Six drill heads hang on one horizontal beam and are slid along it to set the hole spacing.

Datum: middle of the front face.
- Two columns, 50.8 mm wide, stand behind it at ±879.6 mm. Each takes three M10 bolts at heights 0 and ±50.8 mm. A third column may be added at the middle with the same bolts.
- Each head has a 9.5 mm square key, 4.75 mm proud, at mid-height; it must slide and carry thrust.
- Clamps reach over the upper and lower edges. Their M8 screws pass at ±87 mm and must clear the beam.
- Each head pushes up with 1,990 N, 57 mm ahead of the front face. Heads can stand 168.3 mm apart.
- One head at mid-span may twist the beam by no more than 1 mrad.
- Workshop air with oil mist; 10 a year.

Twist governs, not strength. A flat bar 152.4 x 31.75 mm has a torsion constant of 1.41 million mm⁴. One head applies 1,990 x 73 = 145 N m about its middle, so it turns 145,000 x 1,759 / (4 x 80,000 x 1.41 million) = 0.6 mrad. A 25 mm bar would turn 1.1 mrad and fail.

With all six heads bunched at mid-span, bending reaches 3.74 kN m, or 37 MPa at the middle bolt holes.

Bright-drawn S235 comes flat enough for the heads to slide on, so only the keyway is milled: 9.6 mm wide for an easy slide and 5 mm deep, which leaves 0.25 mm under the key. For that cut the bar is screwed down through six of its own nine 10.5 mm holes, those at ±50.8 mm; the three at mid-height lie in the keyway and stay empty, or the cutter would hit their screws. Its edges stay 10.8 mm from the clamp screws' axes. The length, 1,810 mm, ends flush with the columns' outer sides. Oil protects the sliding faces, where paint would wear off.

CAD program (build123d, mm):

```python
"""Beam. Bright bar with the keyway in its front face, which is up here. The origin is the middle of its back face, and y is height."""

import math
from typing import NamedTuple
from build123d import *

NZ = (0, 0, -1)
PITCH = {3: 0.5, 4: 0.7, 5: 0.8, 6: 1.0, 8: 1.25, 10: 1.5, 12: 1.75, 9.73: 0.907}
TAP_DRILL = {3: 2.5, 4: 3.3, 5: 4.2, 6: 5.0, 8: 6.8, 10: 8.5, 12: 10.2, 9.73: 8.8}
DRILL_POINT = 140
BEAM_L = 1810
BEAM_H = 152.4
BEAM_T = 31.75
KEYWAY_W = 9.6
KEYWAY_D = 5
UP_SQ = 50.8
UP_X = (BEAM_L - UP_SQ) / 2
ROW_PITCH = 25.4
BEAM_BOLTS = (-2 * ROW_PITCH, 0, 2 * ROW_PITCH)


class Holes(NamedTuple):
    """Like holes, drilled from the points `at` in the direction `along`. kind: drill, tap, ream, flat (a counterbore) or sink (90 degrees)."""

    kind: str
    d: float
    depth: float
    along: tuple
    at: list
    through: bool = False

    @property
    def pilot(self):
        """Diameter and full depth of the drilled hole."""
        if self.kind == "tap":
            return TAP_DRILL[self.d], self.depth + (0 if self.through else 2 * PITCH[self.d])
        if self.kind == "ream":
            return round(self.d - 0.2, 1), self.depth + (0 if self.through else 1)
        return self.d, self.depth


def revolved(outline):
    """The solid that an outline of (diameter, z) sweeps about z."""
    return Solid.revolve(Face(Wire.make_polygon([(d / 2, 0, z) for d, z in outline])), 360, Axis.Z)


def hole_outline(h):
    if h.kind == "sink":
        return [(0, 0), (h.d, 0), (0, h.d / 2)]
    pilot, deep = h.pilot
    mouth = [(0, 0), (h.d + 0.6, 0), (h.d, 0.3)] if h.kind in ("tap", "ream") else [(0, 0), (h.d, 0)]
    if h.through or h.kind == "flat":
        return [*mouth, (h.d, h.depth), (0, h.depth)]
    step = [(pilot, h.depth), (pilot, deep)] if pilot != h.d else []
    return [*mouth, (h.d, h.depth), *step, (0, deep + pilot / 2 / math.tan(math.radians(DRILL_POINT / 2)))]


def facing(at, along):
    """A place at `at` whose z points along `along`."""
    return Plane(origin=at, z_dir=along).location


def drill(*sets):
    for h in sets:
        with Locations(*[facing(p, h.along) for p in h.at]):
            add(revolved(hole_outline(h)), mode=Mode.SUBTRACT)


def block(x0, x1, y0, y1, z0, z1, mode=Mode.ADD):
    with Locations((x0, y0, z0)):
        Box(x1 - x0, y1 - y0, z1 - z0, align=Align.MIN, mode=mode)


def cut_holes(d, t, spots):
    """Plain holes through a sheet that lies on z = 0."""
    return Holes("drill", d, t, NZ, [(x, y, t) for x, y in spots], True)


BEAM_HOLES = [cut_holes(10.5, BEAM_T, [(x, y) for x in (-UP_X, 0, UP_X) for y in BEAM_BOLTS])]  # the middle ones for a third upright

with BuildPart() as beam:
    block(-BEAM_L / 2, BEAM_L / 2, -BEAM_H / 2, BEAM_H / 2, 0, BEAM_T)
    block(-BEAM_L / 2, BEAM_L / 2, -KEYWAY_W / 2, KEYWAY_W / 2, BEAM_T - KEYWAY_D, BEAM_T, Mode.SUBTRACT)
    drill(*BEAM_HOLES)

result = beam.part
```
